This cover clamps a bearing sleeve into the head of a rotary axis. Measure from the floor of the housing's pocket, z = 0.

- The pocket is 92.3 mm square with R10 corners, 10 mm deep. The finished top should be flush, with no screw standing proud.
- The sleeve's collar lies on the floor, 86 mm across and 3 mm thick. Its neck, 80 mm across, passes up through the cover.
- Four M6 threads in the floor lie on a 100 mm circle, on the diagonals.
- The sleeve must not lift or rock under a tipping moment of 38 N m.
- Fine dust, indoors.
- Quantity: 400 a year.

All the screws' pull should reach the collar. If the cover also touched the pocket's floor, tolerances would decide which of the two was clamped. So I recess the underside 2.7 mm over the 3 mm collar. The cover bears on the collar and floats 0.3 mm above the floor. At 9.7 mm thick it then ends flush.

It is milled from 6061-T6 plate in two set-ups and anodised. The outline is 92 mm square with R10 corners, 0.15 mm clear all round. The opening is 80.3 mm, so the sleeve is centred by its own seat and not by this cover.

That leaves a bearing ring nearly 3 mm wide on the collar, backed by 7 mm of plate. Counterbores 6.2 mm deep sink the 6 mm screw heads, with 3.5 mm of metal below them. They stay 1.25 mm outside the recess.

The model, in CadQuery:

```python
"""Top plate. z = 0 is the underside of its rim, 0.3 mm above the pocket's floor."""

import cadquery as cq

CLEAR = {2: 2.4, 3: 3.4, 4: 4.5, 5: 5.5, 6: 6.6, 8: 9}
COUNTERBORE = {4: 8, 5: 9.5, 6: 11, 8: 14}
EDGE = 0.5  # the usual chamfer
PLATE_W, PLATE_T, PLATE_R, PLATE_CIRCLE = 92, 10, 10, 100
PLATE_SEAT, PLATE_NIP = 6.2, 0.3  # the plate bears on the sleeve's collar, just clear of the housing
PLATE_PLAY = 0.3
PLATE_RECESS = 86.5
NECK_D = 80
SLEEVE_COLLAR_T = 3

recess = cq.Workplane("XY").circle(PLATE_RECESS / 2).extrude(SLEEVE_COLLAR_T - PLATE_NIP)

plate = (
    cq.Workplane("XY")
    .rect(PLATE_W, PLATE_W)
    .extrude(PLATE_T - PLATE_NIP)
    .edges("|Z")
    .fillet(PLATE_R)
    .faces(">Z")
    .workplane()
    .hole(NECK_D + PLATE_PLAY)
    .faces(">Z")
    .edges()
    .chamfer(EDGE)
    .cut(recess)
    .faces(">Z")
    .workplane(origin=(0, 0, 0))
    .polarArray(PLATE_CIRCLE / 2, 45, 360, 4)
    .cboreHole(CLEAR[6], COUNTERBORE[6], PLATE_SEAT)
)

result = plate
```
